Two flat motor leads, each 2 × 8 mm, cross a robot's wrist joint by winding up like a clock spring as it tilts ±130°, and their inner ends need a core to wind on. This core sits on the end of a 17.3 mm plastic tube that turns with the wrist, and the leads go on into the tube by a 5 mm slot in its end. Around it is a fixed round chamber 72 mm across, whose floor is open to the same width; measured from the chamber's floor, a running pulley lies 3 mm below and a cover 12.3 mm above, and the chamber's guard must lift off over the core. Where they move, the leads may not bend tighter than 16 mm of radius; the place is dry, and 200 are made a year.

I turn the core from acetal rod, since the leads slide on it with every move and nothing loads it otherwise.

The allowed bend fixes the hub at 32 mm across. Two rims 1.5 mm thick keep the leads in line, 9 mm apart for 8 mm leads. They are 70.6 mm across: the guard still lifts off over them, and the 0.7 mm gap is too narrow for a 2 mm lead to slip through. In all the core is 12 mm high; with its first rim level with the floor it clears pulley and cover by 1.5 mm or more.

A curved slot, 4 mm wide, leads both leads from the hub's rim to the tube. It is open through the outer rim, so they can be guided from that end, but it stops 15 mm short of the rim's edge: they are threaded in by their ends, between the rims. In the slot the inner one bends to 5.5 mm, but both lie still. The bore is 17.5 mm, 0.2 mm wider than the tube, and an M3 set screw holds the core on it.

CAD program (FreeCAD, mm):

```python
"""Lead spool. The two flat motor leads wind on it like a clock spring, never tighter than 8 thicknesses; its curved slot holds their inner ends.
z = 0 is its face toward the pulley, 1.5 mm below the chamber's floor; z points to the cover."""

import math
import FreeCAD as App
import Part
from FreeCAD import Vector

LINER_5 = (17.5, 11, 63, 6, 30)
FLAT_T = 2
FLAT_W = 8
SPOOL_R = 16
SPOOL_RIM_R = 35.3
SPOOL_T = 1.5
SPOOL_GAP = FLAT_W + 1
LEFT = Vector(-1, 0, 0)

SPOOL_SCREW = Vector(0.1 - LINER_5[0] / 2, 0, SPOOL_T + SPOOL_GAP / 2)


def inward(r):
    """The radius that turns from a circle of radius r toward its centre, and then into its axis."""
    return r / (1 + math.sqrt(2))


def polar(centre, r, angle):
    """The point at radius r and angle (degrees) about centre, in its XY plane."""
    a = math.radians(angle)
    return centre + Vector(r * math.cos(a), r * math.sin(a), 0)


def slot_arc(centre, r, start, end, width):
    """A face along an arc, with round ends."""
    w = width / 2
    middle = (start + end) / 2
    outer = [polar(centre, r + w, a) for a in (start, middle, end)]
    inner = [polar(centre, r - w, a) for a in (end, middle, start)]
    start_tip = polar(polar(centre, r, start), w, start - 90)
    end_tip = polar(polar(centre, r, end), w, end + 90)
    arcs = [
        Part.Arc(*outer),
        Part.Arc(outer[-1], end_tip, inner[0]),
        Part.Arc(*inner),
        Part.Arc(inner[-1], start_tip, outer[0]),
    ]
    return Part.Face(Part.Wire([arc.toShape() for arc in arcs]))


SPOOL_H, SPOOL_BEND = SPOOL_GAP + 2 * SPOOL_T, inward(SPOOL_R + FLAT_T)

bore, top = LINER_5[0] / 2, SPOOL_T + SPOOL_GAP

hub = Part.makeCylinder(SPOOL_R, SPOOL_H)
rims = [Part.makeCylinder(SPOOL_RIM_R, SPOOL_T, Vector(0, 0, z)) for z in (0, top)]
spool = hub.multiFuse(rims).removeSplitter()
spool = spool.cut(Part.makeCylinder(bore, SPOOL_H + 2, Vector(0, 0, -1)))

slot = slot_arc(Vector(SPOOL_BEND, -SPOOL_BEND, SPOOL_T), SPOOL_BEND, -45, 90, 2 * FLAT_T)
spool = spool.cut(slot.extrude(Vector(0, 0, SPOOL_H)))

screw = Part.makeCylinder(3 / 2, SPOOL_R + 1, SPOOL_SCREW - LEFT, LEFT)
result = spool.cut(screw).removeSplitter()
Part.show(result)
```
